Low down on each side of a welded machine bench, a member ties the front leg to the upright behind it, 415 mm away. Leg and upright are both 45 wide; the member's underside is level with the leg's foot, and a post 45 square stands on its rear end, 80 above that underside, with the edge of a computer shelf on the same level at one side. If a front caster drops into a floor joint, about 1 kN hangs on the front end; the bench stands indoors, is painted, and 50 of these members are needed a year.

The worst moment comes when the leg hangs free: 1 kN x 0.415 m = 415 N m, if this member has to carry it alone. A rectangular tube set on edge suits that, and it needs only a square saw cut at each end before welding.

I take S235 tube, 45 x 80 x 2 mm. The 45 is flush with leg and upright; where their corners are rounded, the side welds fill the groove. The 80 brings the top to the level of post and shelf. Its section modulus is about 10,500 mm³, so the stress is 415,000 / 10,500 = 40 N/mm², far below the steel's 235. A thicker wall would only add weight. There are no holes: everything that meets the member is welded to it, and the frame is coated afterwards.

CAD program (CadQuery, mm):

```python
"""Low rail. It runs along y; the origin is its middle, so its underside is at z = -40."""

import cadquery as cq

TUBE = 45
RAIL_H = 80  # the rail's height
TUBE_WALL = 2
UPRIGHT_Y = 460

w = TUBE
h = RAIL_H
wall = TUBE_WALL
length = UPRIGHT_Y - TUBE

outer = cq.Workplane("XY").box(w, length, h).edges("|Y").fillet(1.5 * wall)
bore = cq.Workplane("XY").box(w - 2 * wall, length, h - 2 * wall).edges("|Y").fillet(0.5 * wall)

result = outer.cut(bore)
```
